Each of nine motor teeth is wound separately, and at both ends of its steel stack the wire must be kept off the steel and held in place. That makes 18 per motor, 18,000 a year. Radii are from the motor's axis, along the tooth's centre line.

- Tooth: 5 mm wide between radii 17 and 21.6 mm, with 0.2 mm slot film on each flank.
- A 1.6 mm hole runs through the stack at 22.6 mm radius.
- Teeth stand 40° apart, and neighbouring windings must not touch.
- Winding: 175 turns of 0.265 mm wire, up to 4 mm high over its support.
- A sleeve 32.2 mm across enters inside the ring, and its shoulder rests 5 mm above the stack.
- 460 V winding; thermal cut-out at 130 °C.

At 18,000 a year moulding is the obvious route, and PPS with 40 per cent glass stays far below its melting point of 280 °C. It loses about half its stiffness by 130 °C, but the cheeks are pressed hardest during winding, which is done cold.

The part is a small bobbin end. Its floor is 1 mm thick and 5.4 mm wide, the tooth plus its film, so the wire turns the corner without meeting steel. A square corner in glass-filled plastic can cut the enamel of wire pulled round it, so the floor's two long upper edges have a 0.5 mm radius, nearly twice the wire's thickness. Two cheeks stand 5 mm above the stack, which leaves the 4 mm that the winding needs and gives the sleeve's shoulder its seat.

The cheeks are 4.2 mm apart at the floor. The inner one is 11 mm wide and the outer one 14 mm, because the room between teeth grows outward; both stay inside their 40° sector. The inner cheek starts at 16.2 mm radius, 0.1 mm clear of the sleeve.

A 1.5 mm peg, 2 mm long, drops into the stack's hole and places the part. Being round and loose, it cannot keep the part from lifting or swinging, and a swing of 2° would bare the tooth's corner to the wire, so the part is glued to the stack before it is wound. The cheeks have 0.6° of draft, and the mould parts at the face that lies on the steel.

The part in OpenSCAD (millimetres):

```openscad
// Insulator.

$fn = 96;

TOOTH_W = 5;
SHOE_X = 17;
YOKE_X = 21.6;
PEG_X = 22.6;
PEG_D = 1.6;
FILM = 0.2;
BOBBIN_T = 1;
END_BUILD = 4;
CHEEK_W = [11, 14];
FLOOR_R = 0.5;  // a square edge would cut the wire's enamel
CHEEK_DRAFT = 0.6;

eps = 0.01;

inner = SHOE_X + FILM - BOBBIN_T;
outer = YOKE_X - FILM;

module floor_profile() {
    width = TOOTH_W + 2 * FILM;
    hull() {
        translate([-width / 2, 0])
            square([width, BOBBIN_T - FLOOR_R]);
        for (side = [-1, 1])
            translate([side * (width / 2 - FLOOR_R), BOBBIN_T - FLOOR_R])
                circle(r = FLOOR_R);
    }
}

module cheek(width) {
    height = BOBBIN_T + END_BUILD;
    inset = 2 * height * tan(CHEEK_DRAFT);
    translate([BOBBIN_T / 2, 0, 0])
        linear_extrude(height = height, scale = [1 - inset / BOBBIN_T, 1 - inset / width])
            square([BOBBIN_T, width], center = true);
}

union() {
    translate([inner + BOBBIN_T / 2, 0, 0])
        rotate([90, 0, 90])
            linear_extrude(height = PEG_X + 1.1 - inner - BOBBIN_T / 2)
                floor_profile();

    translate([inner, 0, 0]) cheek(CHEEK_W[0]);
    translate([outer, 0, 0]) cheek(CHEEK_W[1]);

    translate([PEG_X, 0, -2])
        cylinder(d = PEG_D - 0.1, h = 2 + eps);
}
```
